Moving plate of a spring-closed holding brake. Springs push it rearward on a friction disc, and a ring magnet pulls it forward by 0.2 mm. Angles from the motor plug, radii in mm.

- Friction disc: 46 across, turning with a 24.8 shaft.
- Magnet poles: radii 14.5–17 and from 23 outward, with the coil between them.
- Axial room between disc and magnet: 1.6, travel included.
- Four springs, 3 across, 14.7 N each, radius 26, at 55, 145, 235, 325°.
- Four fixed posts, 3.8 across, radius 26, at 45, 135, 225, 315°. They guide it and take its 0.35 N m.
- Four M2 stud ends, radius 25.8, at 64, 116, 244, 296°, may reach its rear face.
- Motor plug, 4.4 radially by 11.4, centred at radius 26.2, 0°. Leads with a 4.2 wide plug pass at 208.5°, radius 25.8.
- Housing bore 58.3.
- One per joint, 1,000 joints a year.

The magnet needs soft iron and the outline is flat, so this is laser-cut from DC01 sheet. At 1.4 mm thick it fills the 1.6 mm room less its travel. The ring runs from 28 to 57 mm across. It spans both poles, clears the shaft and stays inside the housing.

Apart from the shaft, everything that must pass it does so at the rim. The post slots are 4.2 wide, 0.2 clear on each side, and open outward. Each post carries only 0.35 / (4 x 0.026) = 3.4 N, so the bare edge of the sheet is enough. Narrower slots, 3 mm wide, clear the studs. Two notches, 12.4 and 6.4 wide, let the motor plug and the thin leads through.

No cut from the rim comes nearer the axis than 23.8 mm, and the disc ends at 23, so the friction face is unbroken. The springs press on solid metal between the slots.

CAD program (build123d, mm):

```python
"""Armature. Wide slots ride on the posts; narrow ones clear the stud ends that may reach its rear face."""

from build123d import *

COLLAR_D = 80
STANDOFF_R = 25.8
STANDOFF_ANGLES = (64, 116, 244, 296)
LEADS_AT = 208.5
ARMATURE_T = 1.4
ARMATURE_D = 57
ARMATURE_BORE = 28
POST_R = 26
POST_D = 3.8
POST_ANGLES = (45, 135, 225, 315)
PLUG_NOTCH, LEADS_NOTCH = (23.8, 12.4), (22.2, 6.4)  # inner end, width: the motor plug and the leads' plug pass them; both notches end at 23.8 here, and the 22.2 is not used
NOTCH_R = 1.6
POST_PLAY = 0.4
TIP_SLOT_W = 3


def notch(angle, inner, width, radius=NOTCH_R):
    """A notch from the rim inward."""
    length = COLLAR_D / 2 - inner
    with BuildSketch() as plan:
        with PolarLocations(inner + length / 2, 1, angle):
            RectangleRounded(length, width, radius)
    return plan.sketch


def brake_ring_outline(bore):
    """The armature's ring, with the ways of the plugs."""
    with BuildSketch() as plan:
        Circle(ARMATURE_D / 2)
        Circle(bore / 2, mode=Mode.SUBTRACT)
        add([notch(0, *PLUG_NOTCH), notch(LEADS_AT, PLUG_NOTCH[0], LEADS_NOTCH[1])], mode=Mode.SUBTRACT)
    return plan.sketch


with BuildPart() as armature:
    with BuildSketch():
        add(brake_ring_outline(ARMATURE_BORE))
        for r, angles, slot in ((POST_R, POST_ANGLES, POST_D + POST_PLAY), (STANDOFF_R, STANDOFF_ANGLES, TIP_SLOT_W)):
            for angle in angles:
                with PolarLocations(r + slot, 1, angle):
                    SlotOverall(3 * slot, slot, mode=Mode.SUBTRACT)
    extrude(amount=ARMATURE_T)

result = armature.part
```
